- Job: hold a 2.5 g camera down in its cradle in the nose of a small indoor drone.
- Datum: the point on the lens axis level with the tops of the two frame bosses; mm. The axis looks forward and 10° up.
- Bosses: 2.4 behind the datum, 7.8 to each side, with 1.2 pilot holes for 1.4 x 5 screws.
- Frame's saddle under the barrel: its top is level with the bosses, from 0.85 behind the datum to 0.6 in front of it and 7.8 to each side. The retainer's front wall stands on it.
- Along the axis: square lens holder 9 x 9, from 4.6 to 1.8 behind the datum; round barrel 8.4 across in front of it; sensor board 10 wide and 12 tall behind it, with a lead leaving backward.
- A foam pad 1.5 thick on top of the holder is to be squeezed to 1.
- The shell above leaves 10 over the datum.
- Lift in a 40 g knock: 1 N.
- Indoor air must pass round the camera.
- Yearly need: 30,000.

The camera must be pressed down by a known amount, whatever torque the screws get. So two 1.5 mm ears seat hard on the bosses, and only the foam gives. The roof between them leaves exactly 1 mm over the lens holder and follows the camera's 10° tilt, so the pad is squeezed evenly.

The hood has 1.1 mm walls and is 12.6 mm wide outside. That leaves 10.4 mm inside, enough for the 10 mm sensor board. It is open behind for the board's top and the lead. In front it arches over the barrel with 0.1 mm of play. Its top lies about 7 mm above the datum, so air can pass between it and the shell.

ABS carries 1 N easily at these walls. The sides taper upward and everything inside opens downward, so a plain two-part injection mould makes it without slides.

The model, in build123d:

```python
"""Camera retainer, in the drone's coordinates: x forward, y to the left, z up. The brief's datum lies at (38.6, 0, 37.6)."""

import functools
import math
from build123d import *

RIB_DRAFT = 0.6
SHUT_OFF = 3.5  # lean of an edge at which the halves of a mould meet
CLEAR_D = 1.7
BOSS_D = 3.2
NOSE_X = 39.4
CAMERA_X, CAMERA_Z, CAMERA_TILT = 38.6, 37.6, 10
BARREL_D = 8.4
CAMERA_BOARD = 12
CAMERA_HOLDER = 9
CAMERA_PLAY = 0.1
RETAINER_SCREW, RETAINER_T, RETAINER_BACK, RETAINER_Y, RETAINER_WALL = (36.2, 7.8), 1.5, 33, 6.3, 1.1  # its ears seat hard on the bosses
CAMERA_PAD_ROOM = 1


def both_sides(points):
    """A half outline and its mirror image in y, as one anticlockwise loop."""
    return [*[(x, -y) for x, y in points if y], *reversed(points)]


def frustum(levels):
    """A tapered block through rectangles (z, x0, x1, y0, y1)."""
    with BuildPart() as body:
        for z, x0, x1, y0, y1 in levels:
            with BuildSketch(Plane.XY.offset(z)):
                with Locations(((x0 + x1) / 2, (y0 + y1) / 2)):
                    Rectangle(x1 - x0, y1 - y0)
        loft(ruled=True)
    return body.part


def lean(height, angle=RIB_DRAFT):
    return height * math.tan(math.radians(angle))


CAMERA_PLACE = Location((CAMERA_X, 0, CAMERA_Z), (0, -CAMERA_TILT, 0))
RETAINER_SCREWS = both_sides([RETAINER_SCREW])


def retainer_hood(inset=0):
    """The hood over the lens holder, with its roof at the camera's tilt; with an inset, the room inside it, open behind."""
    slim, side = lean(CAMERA_BOARD), RETAINER_Y - inset
    back, front = RETAINER_BACK, NOSE_X - 0.2 - inset
    with BuildPart() as hood:
        add(frustum([(CAMERA_Z, back, front, -side, side), (CAMERA_Z + CAMERA_BOARD, back + lean(CAMERA_BOARD, SHUT_OFF), front - slim, slim - side, side - slim)]))
        split(bisect_by=Plane(CAMERA_PLACE).offset(CAMERA_HOLDER / 2 + CAMERA_PAD_ROOM + RETAINER_WALL - inset), keep=Keep.BOTTOM)
        fillet(hood.faces().sort_by(Axis.Z)[-1].edges().sort_by(Axis.X)[1:], 1.3 - inset)
        if inset:
            with Locations(CAMERA_PLACE):
                Cylinder(BARREL_D / 2 + CAMERA_PLAY, 3, rotation=(0, 90, 0))
    return hood.part


@functools.cache
def make_camera_retainer():
    """Holds the camera down in its cradle through a foam pad, and leaves room under the shell for cooling air."""
    x, y = RETAINER_SCREW
    with BuildPart() as retainer:
        with BuildSketch(Plane.XY.offset(CAMERA_Z)):
            with Locations((x, 0)):
                SlotCenterToCenter(2 * y, BOSS_D + 0.8, rotation=90)
            with Locations(*RETAINER_SCREWS):
                Circle(CLEAR_D / 2, mode=Mode.SUBTRACT)
        extrude(amount=RETAINER_T)
        add(retainer_hood())
        add(retainer_hood(RETAINER_WALL), mode=Mode.SUBTRACT)
    return retainer.part


result = make_camera_retainer()
```
